A disinfection robot carries 18 litres of dilute hydrogen peroxide round its 80 mm mist tube, in a vessel needed 200 times a year. From the tube's axis and the top of the 3 mm shelf below (x right, y forward), the shelf has a cutout of 148 x 48 mm at (0, -125) and domed screw heads, 14 x 4.4 mm, at (±95, ±150); a bridge with 12 mm foam pads holds down from 193 mm up, posts 25.4 mm thick stand at (±202, 0), and a stop button 29 mm wide reaches back to y = 152. The top takes a filler in a 50 mm hole at (0, -128) and a float switch in a 17 mm hole at (-135, -120), two outlets need 12 mm holes underneath at (0, -125) and (40, -125), and the level must show in a window 37 mm wide at y = -209, from 23 to 174 mm up, lit by a lamp that shines up through the shelf at (0, -188).

Between the posts there is room for a body 374 mm wide. With 350 mm depth and 185 mm height, each litre stands 8.9 mm high, and 18 litres leave over 17 mm of air. The foam is squeezed from 12 to 8 mm and holds the tank down.

A tunnel, 92 mm at its narrowest, clears the mist tube by 6 mm. In front, a groove goes back to y = 135 for the stop button. At the rear, a rib 40 mm wide comes to 7 mm behind the window; natural HDPE is translucent, so the wall itself, lit from below, shows the level.

A sump, 144 x 44 mm and 9 mm deep, drops into the shelf's cutout. It locates the tank and gathers the last liquid over both outlets. Four dimples clear the screw heads.

Rotational moulding makes this hollow shape, tunnel included, with a cheap two-part mould. The 4 mm walls have generous radii for it, and the ports are drilled in a jig. In tunnel and groove HDPE shrinks by 2 to 3% onto the mould, and between straight walls the tank would jam. So both widen by 1.5° a side from a parting line at mid-height toward either end, the tunnel from 92 to 97 mm and the groove from 52 to 56 mm; that takes less than 1 mm of the air.

CAD program (CadQuery, mm):

```python
"""Tank."""

import math
import cadquery as cq

PILLAR_X = 95
PILLAR_Y = 150
PORT_D = 12
TANK, TANK_R, TANK_EDGE, TANK_WALL, TUNNEL_D = (374, 350, 185), 60, 10, 4, 92
GAUGE_W = 40
GAUGE_Y = -202
GROOVE_W, GROOVE_Y = 52, 135  # room for the stop button's contacts
TANK_DRAFT, TANK_LAND = 1.5, TANK_EDGE + 1  # tunnel and groove widen from the mould's parting line at mid-height; the groove's rounded ends stand on straight lands
SUMP, SUMP_Y, DIMPLE_D, DIMPLE_H, TANK_BLEND = (144, 44, 9), -125, 22, 6, (6, 2)
FILLER_Y = -128
FILLER_D = 50
TANK_OUTLET = (40, SUMP_Y)
TANK_SWITCH_AT = (-135, -120)
TANK_SWITCH_HOLE = 17
TANK_DRAIN = (0, SUMP_Y)  # the outlet by which the tank is emptied
SIDES = (-1, 1)
UP = (0, 0, 1)
DOWN = (0, 0, -1)


def corners(x, y, centre=(0, 0)):
    return [(centre[0] + sx * x, centre[1] + sy * y) for sx in SIDES for sy in SIDES]


def rounded(points):
    """A polygon from (x, y, corner radius) points."""
    outline = cq.Sketch().polygon([p[:2] for p in [*points, points[0]]])
    for x, y, radius in points:
        if radius:
            outline.reset().vertices(cq.selectors.NearestToPointSelector((x, y, 0))).fillet(radius)
    return outline.reset()


def turned(*points):
    """A section of (radius, z) points, revolved about z."""
    section = rounded([(*p, 0)[:3] for p in points])
    return cq.Workplane("XZ").placeSketch(section).revolve(360, (0, 0, 0), (0, 1, 0))


PILLARS = corners(PILLAR_X, PILLAR_Y)


def widening(z):
    """What the draft adds to each side of tunnel and groove at height z."""
    return abs(z - TANK[2] / 2) * math.tan(math.radians(TANK_DRAFT))


def tank_outline(inset, z):
    """At height z, with the gauge rib at the rear and the groove at the front."""
    x, y, rib = TANK[0] / 2 - inset, TANK[1] / 2 - inset, GAUGE_W / 2 - inset
    groove = GROOVE_W / 2 + inset + min(widening(z), widening(TANK_LAND))
    corner, convex, hollow = TANK_R - inset, TANK_EDGE + 2 - inset, 8 + inset
    right = [(rib, GAUGE_Y + inset, convex), (rib, -y, hollow), (x, -y, corner), (x, y, corner), (groove, y, convex), (groove, GROOVE_Y - inset, hollow)]
    return rounded(right + [(-u, v, r) for u, v, r in reversed(right)]).moved(cq.Location((0, 0, z)))


def tank_form(inset=0):
    """The tank as it leaves the mould, or the room inside it."""
    height, convex, hollow = TANK[2], TANK_BLEND[0] - inset, TANK_BLEND[1] + inset
    mouth = DIMPLE_D / 2 + inset * math.tan(math.pi / 8)
    # room for a screw of the shelf
    dimple = turned((0, -1), (mouth + 3, -1), (mouth + 3, 0), (mouth, 0, convex), (mouth - DIMPLE_H, DIMPLE_H, hollow), (0, DIMPLE_H))
    levels = (inset, TANK_LAND, height / 2, height - TANK_LAND, height - inset)
    form = (
        cq.Workplane("XY")
        .placeSketch(*[tank_outline(inset, z) for z in levels])
        .loft(ruled=True)
        .edges("<Z or >Z")
        .fillet(TANK_EDGE - inset)
    )
    sump = (
        cq.Workplane("XY", origin=(0, SUMP_Y, inset))
        .rect(SUMP[0] - 2 * inset, SUMP[1] - 2 * inset)
        .extrude(-SUMP[2])
        .edges("|Z")
        .fillet(12 - inset)
    )
    sump_mouth = cq.selectors.BoxSelector(
        (-SUMP[0] / 2 - 1, SUMP_Y - SUMP[1] / 2 - 1, inset - 1),
        (SUMP[0] / 2 + 1, SUMP_Y + SUMP[1] / 2 + 1, inset + 1),
        boundingbox=True,
    )
    form = form.union(sump).edges(sump_mouth).fillet(hollow).edges("<Z").fillet(convex)
    tunnel = TUNNEL_D / 2 + inset
    form = (
        form.cut(turned((0, -height), (tunnel + widening(-height), -height), (tunnel, height / 2), (tunnel + widening(2 * height), 2 * height), (0, 2 * height)))
        .edges("%CIRCLE")
        .filter(lambda e: abs(e.radius() - tunnel - widening(inset)) < 0.01)
        .fillet(8 - inset)
    )
    for x, y in PILLARS:
        form = form.cut(dimple.translate((x, y, inset)))
    return form


def tank_ports():
    """Point, outward direction and diameter of each hole drilled in the tank."""
    return [((0, FILLER_Y, TANK[2]), UP, FILLER_D), ((*TANK_SWITCH_AT, TANK[2]), UP, TANK_SWITCH_HOLE), *[((*p, -SUMP[2]), DOWN, PORT_D) for p in (TANK_OUTLET, TANK_DRAIN)]]


tank = tank_form().cut(tank_form(TANK_WALL))
for point, way, d in tank_ports():
    drill = cq.Workplane(cq.Plane(origin=point, xDir=(1, 0, 0), normal=way)).circle(d / 2).extrude(-(TANK_WALL + 1))
    tank = tank.cut(drill)

result = tank
```
